Two upright pipes on a spray cart's mast, 600 a year, each feed four nozzles with 3 l/min of spray liquid at 3 MPa. Measured up from the middle of the lower clamp, the nozzles' hollow steel pivots stand at 165, 448, 731 and 1,014 mm, all on one side, each with a spigot of 7.9 mm; the upper clamp is at 593 mm and 18 mm thick, the hose fitting fills the lower clamp and takes the pipe's end 11 mm above its middle, and the two pipes stand 20 mm apart between centres. The clamps and end fittings will be made to suit, the joints must stay tight for good, and a plant may catch a top nozzle with 30 N.

Joints that stay tight for good mean welding, and spray chemicals mean stainless, so I take 304 tube and weld in the pivots, the cap and the foot. A 13 mm tube with a 1.5 mm wall leaves 7 mm between the two pipes. At 3 MPa its wall sees only 10 MPa (3 x 10/3), and 3 l/min runs through the 10 mm bore at 0.6 m/s.

Snagging decides the wall. With 30 N on the top nozzle, the weakest place above the upper clamp is the third hole, 283 mm below: what the open hole leaves there sees about 130 MPa, before the welded pivot stiffens it.

The tube is sawn to 1,024 mm, which leaves 21 mm above the top pivot for the cap. Four 8 mm holes go through one wall only. It is passivated after welding.

The part in CadQuery (millimetres):

```python
"""Lance. z = 0 is its lower end; the stubs stand toward -y."""

import cadquery as cq

LANCE_D = 13
LANCE_WALL = 1.5
LANCE_TOP = 1560
CLAMP_Z = (525, 1118)
CLAMP_T = 18
LANCE_LOW = CLAMP_Z[0] + CLAMP_T / 2 + 2
TIERS = tuple(690 + 283 * k for k in range(4))

STUB_SPIGOT = 8

lance = (
    cq.Workplane("XY")
    .circle(LANCE_D / 2)
    .circle(LANCE_D / 2 - LANCE_WALL)
    .extrude(LANCE_TOP - LANCE_LOW)
)
stub_holes = (
    cq.Workplane("XZ")
    .pushPoints([(0, z - LANCE_LOW) for z in TIERS])
    .circle(STUB_SPIGOT / 2)
    .extrude(LANCE_D)
)

result = lance.cut(stub_holes)
```
